Design the sheet that forms front, roof and back of a barbecue lid, between two cast ends. Coordinates are from the pivot axis, lid shut: x from centre, y rearward, z up.

The ends' outline runs through (y, z) −440, −110; −428, 30; −346, 177; −140, 177; 35, 114 and down, with corner radii 260, 26, 700 and 16. The skin lies 4.2 mm inside it. The ends' rims cover the skin from x ±269 outward. Each end has four 4.2 mm screw bosses, faces at x ±308: −422.5, −83.4; −356.8, 126.4; −273.5, 161.8; −16.5, 116.4.

A handle bolts on with M6 at x ±198, y −431, z −57, and may be pulled with 100 N. A gauge with an M10 stem sits at y −377, z 113. Just inside the lid's back a firebox wall rises to z 69; flue gas needs 10,000 mm² of outlet, above it.

200 °C, rain; 40,000 a year.

At 200 °C in the rain, bare stainless 430 can do without a coating, but it may get light rust spots, above all near the sea, and needs regular cleaning. The skin is 1 mm thick, blanked and pierced flat in one stroke, then folded and rolled. The two large curves, about 255 and 695 mm inside, are rolled; the tight ones are folded.

Each side has four tabs, 22 mm wide, folded inwards to meet the bosses at x ±308. Their 4.6 mm holes lie 11 mm below the skin's face, so no screw shows outside.

The front's lower edge folds in 15 mm. That hides the cut edge and stiffens the sheet just below the handle, whose two 7 mm holes are 53 mm above the fold. One millimetre is thin for a hard pull there, so the handle needs backing plates inside.

The back comes down to z 34, which overlaps the firebox wall by 35 mm. Five slots of 100 × 24 mm, centred at z 79, give about 11,400 mm². Their lowest 2 mm lie behind the wall, and the ends' rims cover the last 13 mm of the two outermost slots. That leaves about 10,070 mm², only just enough.

The part in CadQuery (millimetres):

```python
"""Lid skin."""

from itertools import pairwise
from math import copysign, sin, tan
import cadquery as cq

BEND_R = 1
SKIN_T = 1
CLEAR_6 = 7
CLEAR_4 = 4.6
BOTH = (-1, 1)
LID_BOTTOM, LID_BACK = -110, 35
LID_ROOF = ((-440, LID_BOTTOM, 8), (-428, 30, 260), (-346, 177, 26), (-140, 177, 700), (LID_BACK, 114, 16), (LID_BACK, -19, 26))
END_X = 269
SKIN_X, SKIN_IN, SKIN_TAIL, TAB_HOLE = 308, 4.2, 34, 11  # the skin lies inside the ends' rims
TABS = ((0, 28), (1, 118), (2, 70), (3, 136))  # which flat of the skin, and how far along it
FLUE, FLUE_XS, FLUE_AT = (100, 24), range(-232, 233, 116), (4, 32)  # slots in the lid's back, above the firebox wall
HANDLE_X = 198
HANDLE_AT = 54
GAUGE_AT = 96


def beside(points, gap):
    """The corners of a line that runs beside the given one, on its left."""
    corners = [cq.Vector(*p[:2]) for p in points]
    lefts = [cq.Vector(0, 0, 1).cross(b - a).normalized() for a, b in pairwise(corners)]
    return [p + (m + n) * (gap / (1 + m.dot(n))) for p, m, n in zip(corners, lefts[:1] + lefts, lefts + lefts[-1:])]


def rounded(sketch, corners, radii):
    """Draws on through the corners, with an arc at each bend."""
    for a, b, c, r in zip(corners, corners[1:], corners[2:], radii):
        back, on = (a - b).normalized(), (c - b).normalized()
        half = back.getAngle(on) / 2
        start, end = b + back * (r / tan(half)), b + on * (r / tan(half))
        middle = b + (back + on).normalized() * (r / sin(half) - r)
        sketch = sketch.lineTo(start.x, start.y).threePointArc((middle.x, middle.y), (end.x, end.y))
    return sketch.lineTo(corners[-1].x, corners[-1].y)


def fold(plane, span, *points):
    """Bent sheet. The points lie on the face that is outside in the bends; a third number is a larger inside radius."""
    near = beside(points, 0)
    turn = copysign(1, (near[1] - near[0]).cross(near[2] - near[1]).z)
    far = beside(points, SKIN_T * turn)
    radii = [p[2] if len(p) > 2 else BEND_R for p in points[1:-1]]
    section = cq.Workplane(plane).workplane(offset=span[0]).moveTo(near[0].x, near[0].y)
    section = rounded(section, near, [r + SKIN_T for r in radii])
    section = section.lineTo(far[-1].x, far[-1].y)
    section = rounded(section, far[::-1], radii[::-1])
    return section.close().extrude(span[1] - span[0])


SKIN = beside(LID_ROOF, -SKIN_IN)


def on_skin(flat, along):
    """A place on the outside of one of the skin's flats; z points outward."""
    way = (SKIN[flat + 1] - SKIN[flat]).normalized()
    at = SKIN[flat] + way * along
    return cq.Plane(origin=(0, at.x, at.y), xDir=(1, 0, 0), normal=(0, -way.y, way.x))


BOSSES = [on_skin(*tab).toWorldCoords((0, 0, -TAB_HOLE)).toTuple()[1:] for tab in TABS]

foot, wide = SKIN[0] + (SKIN[1] - SKIN[0]).normalized() * 8, SKIN_X - BEND_R - SKIN_T
roof = [(p.x, p.y, c[2] - SKIN_IN - SKIN_T) for p, c in zip(SKIN[1:-1], LID_ROOF[1:])]
lip = on_skin(0, 1)

skin = fold("YZ", (-wide, wide), (foot.x, foot.y), *roof, (SKIN[-1].x, SKIN_TAIL))
skin = skin.union(fold(cq.Plane(lip.origin, lip.yDir, (1, 0, 0)), (2 - END_X, END_X - 2), (20, 0), (0, 0), (0, -15)))
for flat, along in TABS:
    at = on_skin(flat, along)
    for s in BOTH:
        skin = skin.union(
            fold(cq.Plane(at.origin, (1, 0, 0), at.yDir), (-11, 11), (s * (SKIN_X - 10), 0), (s * SKIN_X, 0), (s * SKIN_X, 2 * TAB_HOLE - 3))
        )

for s in BOTH:
    skin = skin.cut(cq.Workplane("YZ").workplane(offset=s * SKIN_X).pushPoints(BOSSES).circle(CLEAR_4 / 2).extrude(2, both=True))
skin = skin.cut(
    cq.Workplane(on_skin(0, HANDLE_AT)).pushPoints([(-HANDLE_X, 0), (HANDLE_X, 0)]).circle(CLEAR_6 / 2).extrude(2, both=True)
)
skin = skin.cut(cq.Workplane(on_skin(1, GAUGE_AT)).circle(10.4 / 2).extrude(2, both=True))
skin = skin.cut(
    cq.Workplane(on_skin(*FLUE_AT)).pushPoints([(x, 0) for x in FLUE_XS]).slot2D(*FLUE).extrude(2, both=True)
)

result = skin
```
